Cables rise through the middle of a robot's turning base, and this fixed part must keep the gearbox's grease away from them. Measured up from the floor of a recess in the base, 120 mm across and 5 deep round a 100 mm cable opening, the neighbours are a fixed reducer carrier that lies on the recess from 5 mm and has a 112 mm bore up to 65; a gear with a 114 mm bore that turns at up to 825 rpm from 67 to 218; and a 110 × 150 × 13 lip seal, which sits in the turret at 219 to 232 and swings with it by 180° either way. Above the seal the turret's roof, with a 116 mm hole, turns round the cables up to 240. The yearly need is 1,500.

Cables ask for the full 100 mm bore, and the gear leaves 114 mm outside. A wall of 5 mm gives 110 mm outside, which clears the turning gear by 2 mm and is also the lip seal's size.

I turn it from C45 tube, 242 mm long, because the seal's track can then be hardened and ground.

A collar of 119.8 × 5 mm fills the recess. The carrier's smaller bore covers its edge and traps it, so the tube needs no screws. Above the collar a 111.9 mm land centres the tube in the carrier. A groove 107.2 mm across in that land holds a 3 mm O-ring; the 2.4 mm left between groove and bore squeezes it by a fifth. That closes the lower end against grease, and the lip seal closes the upper one. The ends are chamfered by up to 1 mm, but on the outside at the top that would be too little: the lip seal comes down over this end with the turret, and an edge of 108 mm can cut or fold its lip, which lets grease out to the cables. So the top has a smooth taper of 20° to the axis, from 110 down to 104.5 mm over the last 7.6 mm. That starts at 234.4 mm, clear of the seal, and leaves 2.25 mm of wall before the bore's chamfer.

CAD program (build123d, mm):

```python
"""Cable tube."""

import itertools
import math
from typing import NamedTuple
from build123d import *

X = Vector(1, 0, 0)
Y = Vector(0, 1, 0)
CENTRE = ((0, 0),)
PITCH = {3: 0.5, 4: 0.7, 5: 0.8, 6: 1, 8: 1.25, 10: 1.5, 12: 1.75, 16: 2, 36: 2}  # ISO 261; M36 is fine


class Seat(NamedTuple):
    """A milled round, standing on its floor. Within the diameter inner there is no metal to cut."""

    face: Location
    d: float
    inner: float
    high: float
    lead: float = 0
    spots: tuple = CENTRE


class Pocket(NamedTuple):
    """A milled outline, standing on its floor."""

    face: Location
    corners: tuple
    high: float
    spots: tuple = CENTRE


class Turned(NamedTuple):
    """Outside and inside of a round piece, as (diameter, z) from its low end."""

    outside: list
    inside: list = ()


class Bearing(NamedTuple):
    bore: float
    outside: float
    width: float


def axis(frame, origin, z, x=None):
    """A place in the frame, with its z along the given way."""
    return frame * Location(Plane(origin, x_dir=x or (Y if abs(z.X) > 0.9 else X), z_dir=z))


def steps(start, *lands):
    """A stepped profile from z = start; each land is (diameter, the z where it ends)."""
    points = []
    for d, end in lands:
        points += [(d, start), (d, end)]
        start = end
    return points


def led_in(profile, size, sign=1):
    """The profile with a chamfer on each corner that can be seen from an end. sign is -1 for a bore."""
    points = []
    for k, (d, z) in enumerate(profile):
        corner = [(d, z)]
        for way, behind, ahead in ((1, profile[:k], profile[k + 1 : k + 2]), (-1, profile[:k:-1], profile[max(k - 1, 0) : k])):
            step = min([sign * (d - other) / 2 for other, _ in behind], default=3 * size)
            if d and ahead and ahead[0][0] == d and step > 0.4 and (not behind or behind[-1][1] == z):
                c = min(size, round(step / 3, 1))
                corner = [(d - 2 * sign * c, z), (d, z + way * c)][::way]
        points += corner
    return points


def turned(outside, inside=(), lead=0.5):
    return Turned(led_in(outside, lead), led_in(inside, lead, -1))


FLOOR = Location()
TUBE_SEAL = Bearing(110, 150, 13)
CABLE_WAY = 100
TUBE_GROOVE, TUBE_GROOVE_UP = 107.2, 15
CABLE_TUBE = turned(steps(0, (119.8, 5), (111.9, TUBE_GROOVE_UP - 2), (TUBE_GROOVE, TUBE_GROOVE_UP + 2), (111.9, 25), (TUBE_SEAL.bore, 234.4)) + [(104.5, 242)], steps(0, (CABLE_WAY, 242)), 1)  # the smooth taper at the top leads the lip seal on
SIDE_VIEW = axis(FLOOR, (0, 0, 0), -Y)


def outline(corners, place=FLOOR):
    """A sketch through corners (x, y) or (x, y, radius)."""
    points = [Vector(corner[0], corner[1]) for corner in corners]
    bends = []
    for k, (corner, point) in enumerate(zip(corners, points)):
        back, on = (points[k - 1] - point).normalized(), (points[(k + 1) % len(points)] - point).normalized()
        half, radius = math.radians(back.get_angle(on)) / 2, sum(corner[2:])
        if radius:
            leg, crown = radius / math.tan(half), radius / math.sin(half) - radius
            bends.append((point + back * leg, point + (back + on).normalized() * crown, point + on * leg))
        else:
            bends.append((point,))
    with BuildSketch(Plane(place)) as sketch:
        with BuildLine():
            for bend, following in zip(bends, bends[1:] + bends[:1]):
                if len(bend) > 1:
                    ThreePointArc(*bend)
                Line(bend[-1], following[0])
        make_face()
    return sketch.sketch


def prism(corners, low, high, place=FLOOR, mode=Mode.ADD):
    extrude(outline(corners, place * Pos(0, 0, low)), high - low, dir=Plane(place).z_dir, mode=mode)


def revolved(profile, place=FLOOR, mode=Mode.ADD):
    """A body of revolution about z, through (diameter, z) or (diameter, z, radius)."""
    section = outline([(point[0] / 2, *point[1:]) for point in profile], place * SIDE_VIEW)
    revolve(section, Axis(place.position, Plane(place).z_dir), mode=mode)


def lathe(piece):
    """A round piece with its bores; a diameter of 0 parts two blind ones."""
    bores = [list(run) for hollow, run in itertools.groupby(piece.inside, lambda point: point[0] > 0) if hollow]
    for profile in (piece.outside, *bores):
        revolved([(0, profile[0][1]), *profile, (0, profile[-1][1])], mode=Mode.ADD if profile is piece.outside else Mode.SUBTRACT)


def cutter(cut):
    """What one seat, pocket or hole takes away."""
    with BuildPart(mode=Mode.PRIVATE) as tool:
        if isinstance(cut, Pocket):
            prism(cut.corners, 0, cut.high)
        elif isinstance(cut, Seat):
            mouth = [(cut.d, cut.high - cut.lead), (cut.d + 2 * cut.lead, cut.high)] if cut.lead else [(cut.d, cut.high)]
            revolved([(cut.inner, 0), (cut.d, 0), *mouth, (cut.inner, cut.high)])
        elif cut.kind == "tap" and not cut.through:
            core, floor = round(cut.d - PITCH[cut.d] + 0.01, 1), -cut.depth - 2 * PITCH[cut.d]
            revolved([(0, floor - 0.3 * core), (core, floor), (core, -cut.depth), (cut.d, -cut.depth), (cut.d, 0), (0, 0)])
        else:
            floor = -cut.depth - cut.through
            revolved([(0, floor - 0.3 * cut.d * (not cut.through)), (cut.d, floor), (cut.d, 0), (0, 0)])
    return tool.part


def machine(cuts):
    """Takes the seats, pockets and holes out of the piece that is being built."""
    tools = []
    for cut in cuts:
        tool = cutter(cut)
        tools += [cut.face * Pos(*spot) * tool for spot in cut.spots]
    if tools:
        add(tools, mode=Mode.SUBTRACT)


profile = CABLE_TUBE
cuts = ()

with BuildPart() as piece:
    lathe(profile)
    machine(cuts)

result = piece.part
```
